- Top surface of a cart's deck that carries a stack of 3,000 x 1,500 mm steel sheets, up to 3 t spread evenly.
- Datum: centre of the deck, at the underside of its frame. x runs across, y along.
- The frame is box section, 60 wide and 120 high. Side tubes are centred at x = ±767, end tubes at y = ±1,520, cross ribs at y = ±300 and ±900. The end tubes reach to x = ±822.
- Five locating pins stand on the tubes: at x = -480, 0 and 480 on y = -1,520, and at y = ±440 on x = -767. Each has a round base, 48 in diameter and 4 high, that mustn't stand above the deck.
- One of a machine's two decks has no pins.
- Neighbouring framework starts at x = ±852.
- Dust, oil, and sheets dragged across it.
- 80 a year.

Three tonnes on 4.5 m² is 6.5 kPa. The widest clear bay between tubes is 560 mm. A strip of 4 mm plate over it, taken as simply supported, sees 96 MPa, so S235 is enough.

Four millimetres is also the height of the pins' bases, which then lie flush in 49 mm holes. The deck without pins uses the same skin, and its holes stay as shallow pockets.

The plate is laser-cut from a blank of about 1.9 x 3.1 m and folded down along both long sides. The folds reach the frame's underside, 124 mm below the top, and cover the ends of the end tubes. They also stiffen the edge, which overhangs the side tubes by 33 mm. At 1,660 mm wide, the skin clears the neighbouring framework by 22 mm a side. The inside bend radius equals the thickness.

The model, in build123d:

```python
"""Pallet skin."""

import math
from build123d import *

PALLET_W = 1660
PALLET_L = 3100
PALLET_T = 4
PALLET_TUBE = (60, 120, 4)
PALLET_SIDE_X = 767
PALLET_H = PALLET_TUBE[1] + PALLET_T
PALLET_END_Y = (PALLET_L - PALLET_TUBE[0]) / 2
PIN_BASE = (48, PALLET_T)
PIN_X, PIN_Y = (-480, 0, 480), (-440, 440)
UP, DOWN, RIGHT, LEFT, BACK, FRONT = (Vector(v) for v in ((0, 0, 1), (0, 0, -1), (1, 0, 0), (-1, 0, 0), (0, 1, 0), (0, -1, 0)))


def both(size, middle=0):
    return (middle - size, middle + size)


def grid(xs, ys):
    return [(x, y) for x in xs for y in ys]


def tan(angle):
    return math.tan(math.radians(angle))


def holes(d, points, z=0, depth=None):
    """Holes along z."""
    with Locations(*[(x, y, z) for x, y in points]):
        Hole(d / 2, depth)


def bend_corners(points, thick, radius):
    """For each corner of a strip: its turn in degrees (+ toward the metal's side) and the set-back of its tangents."""
    ways = [(Vector(b) - Vector(a)).normalized() for a, b in zip(points, points[1:])]
    turns = [math.degrees(math.atan2(a.cross(b).Z, a.dot(b))) for a, b in zip(ways, ways[1:])]
    return ways, [(turn, (radius + thick * (turn > 0)) * tan(abs(turn) / 2)) for turn in turns]


def folded(points, thick, ys):
    """A bent sheet: points (x, z) are the sharp corners of one face, the metal lies to their left, inside radius = thickness."""
    ways, corners = bend_corners(points, thick, thick)
    left = [UP.cross(way) for way in ways]
    with BuildSketch(Plane.XZ.offset(-ys[0])) as section:
        with BuildLine():
            ends = []
            for depth in (0, thick):
                here = first = Vector(points[0]) + left[0] * depth
                for k, (_, back) in enumerate(corners):
                    Line(here, start := Vector(points[k + 1]) - ways[k] * back + left[k] * depth)
                    TangentArc(start, here := Vector(points[k + 1]) + ways[k + 1] * back + left[k + 1] * depth, tangent=ways[k])
                Line(here, last := Vector(points[-1]) + left[-1] * depth)
                ends.append((first, last))
            for a, b in zip(*ends):
                Line(a, b)
        make_face()
    extrude(section.sketch, ys[1] - ys[0], dir=BACK)


PALLET_PINS = [*grid(PIN_X, [-PALLET_END_Y]), *grid([-PALLET_SIDE_X], PIN_Y)]
PALLET_SKIN = ((PALLET_W / 2, 0), (PALLET_W / 2, PALLET_H), (-PALLET_W / 2, PALLET_H), (-PALLET_W / 2, 0))

with BuildPart() as skin:
    folded(PALLET_SKIN, PALLET_T, both(PALLET_L / 2))
    holes(PIN_BASE[0] + 1, PALLET_PINS)

result = skin.part
```
